- Floor and both ends of a sealed outdoor robot body, 695 mm long and 92 high; laden robot 114 kg.
- Datum: middle of the floor's underside; x across, y rearward.
- Mild-steel corner plates, 100 mm long: inner faces x ±188.
- Between them, 2 mm side walls stand on the floor, outer faces x ±192. Bulkheads stand at y ±248.5.
- Lid seal, 6 mm wide, on the end rims: middle line y ±339.5.
- M5 fixings, upward: (±73, ±142), (±73, ±202), (±135, -194), (±135, -236), (-157, -166), (-91, -166), (-154, -136), (-106, -136), (-152, -87), (-152, -123), (±150, -66), (±150, -14), (±152, 56), (±152, 233), (±94, 233).
- M5, downward: (±108.75 and ±161.25, -185 and -285).
- M12 breather: rear wall, x 0, 65 mm up.
- 100 a year; IP64.

The corner plates are mild steel and the seams must keep water out, so the tub is weldable S235 too. At 100 a year it is laser-cut and folded, with no press tool.

Floor, both ends and their top flanges are one 2 mm sheet. The joints between floor and ends are therefore bends, which can't leak. The top flanges are folded first, then the ends.

Each flange is 12 mm wide. The outer bend radius takes 4 mm, which leaves 8 mm of flat for the 6 mm seal.

The ends are 376 mm wide, to fit between the corner plates. Over the middle 495 mm the floor widens to 384 mm, so that the side walls stand on it.

Thirty-six 5 mm holes take self-clinching M5 studs. These need no welding inside and no loose screw heads under the floor. A 12.2 mm hole in the rear wall takes the breather.

The model, in CadQuery:

```python
"""Tub. Floor, both end walls and their top flanges, folded from one sheet; z = 0 is the underside."""

import cadquery as cq

DECK_L, DECK_W = 695, 384
WHEELBASE = 595
CORNERS = {"front left": (1, -1), "rear left": (1, 1), "rear right": (-1, 1), "front right": (-1, -1)}
TUB_Z, TUB_H = 150, 92  # ground clearance, depth
SHEET, BEND_R = 2, 2
INNER_X, INNER_Y = DECK_W / 2 - SHEET, DECK_L / 2 - SHEET
END_FLANGE = 12
PAD_W = DECK_L - WHEELBASE
PAD_X, PAD_Y = INNER_X - BEND_R, DECK_L / 2 - PAD_W  # a corner plate's inner face, and the edge that the side wall meets
VENT_Z = 215
VENT_D = 12
SWITCH_PLAY = 0.2
BATTERY_Y = -40
STRAP_HOLES = [(a * 150, b * 26) for a, b in CORNERS.values()]
DRIVER_Y = 172
DRIVER_HOLES = [(a * 73, b * 30) for a, b in CORNERS.values()]
DUMPS = [(a * 135, -215) for a in (1, -1)]
DUMP_FEET = (0, 21)
SINKS = [(x, y - 20) for x, y in DUMPS]
FIN_PITCH = 7.5
SINK_LANE, SINK_STUD_PITCH = 3.5 * FIN_PITCH, 100  # the downward studs hold two finned heat sinks under the floor; each lacks a fin to each side, for the nuts
SINK_HOLES = [(a * SINK_LANE, b * SINK_STUD_PITCH / 2) for a, b in CORNERS.values()]
RELEASE_AT = (-124, -166)
RELEASE_FEET = (33, 0)
RELEASE_FUSE_AT = (-130, -136)
RELEASE_FUSE_FEET = (24, 0)
CHARGE_FUSE_AT = (-152, -105)
CHARGE_FUSE_FEET = (0, 18)
PLATE_HOLES = [(a * x, y) for a in (1, -1) for x, y in ((152, 56), (152, 233), (94, 233))]
STUD_D = 5
DRIVER_STUDS = [(s * x, s * (DRIVER_Y + y)) for s in (1, -1) for x, y in DRIVER_HOLES]
DUMP_STUDS = [(x, y + s * DUMP_FEET[1]) for x, y in DUMPS for s in (1, -1)]
RELEASE_STUDS = [(x + s * feet[0], y) for (x, y), feet in ((RELEASE_AT, RELEASE_FEET), (RELEASE_FUSE_AT, RELEASE_FUSE_FEET)) for s in (1, -1)]
CHARGE_STUDS = [(CHARGE_FUSE_AT[0], CHARGE_FUSE_AT[1] + s * CHARGE_FUSE_FEET[1]) for s in (1, -1)]
FOOT_STUDS = DRIVER_STUDS + DUMP_STUDS + RELEASE_STUDS + CHARGE_STUDS
STUDS = FOOT_STUDS + [(x, BATTERY_Y + y) for x, y in STRAP_HOLES] + PLATE_HOLES
SINK_STUDS = [(x + u, y + v) for x, y in SINKS for u, v in SINK_HOLES]  # these point down
UP = (True, True, False)

inside = (
    cq.Workplane("XY", origin=(0, 0, SHEET))
    .box(2 * PAD_X, 2 * INNER_Y, TUB_H - 2 * SHEET, centered=UP)
    .edges("|X")
    .fillet(BEND_R)
)
opening = cq.Workplane("XY", origin=(0, 0, TUB_H / 2)).box(2 * PAD_X, DECK_L - 2 * END_FLANGE, TUB_H, centered=UP)
floor = cq.Workplane("XY").box(DECK_W, 2 * PAD_Y, SHEET, centered=UP)  # the side walls stand on the floor
stud_holes = cq.Workplane("XY").pushPoints(STUDS + SINK_STUDS).circle(STUD_D / 2).extrude(SHEET)  # for M5 clinch studs
vent = (
    cq.Workplane("XZ", origin=(0, DECK_L / 2, VENT_Z - TUB_Z))
    .circle((VENT_D + SWITCH_PLAY) / 2)
    .extrude(SHEET, both=True)
)

tub = (
    cq.Workplane("XY")
    .box(2 * PAD_X, DECK_L, TUB_H, centered=UP)
    .edges("|X")
    .fillet(BEND_R + SHEET)
    .cut(inside)
    .cut(opening)
    .union(floor)
    .cut(stud_holes)
    .cut(vent)
)

result = tub
```
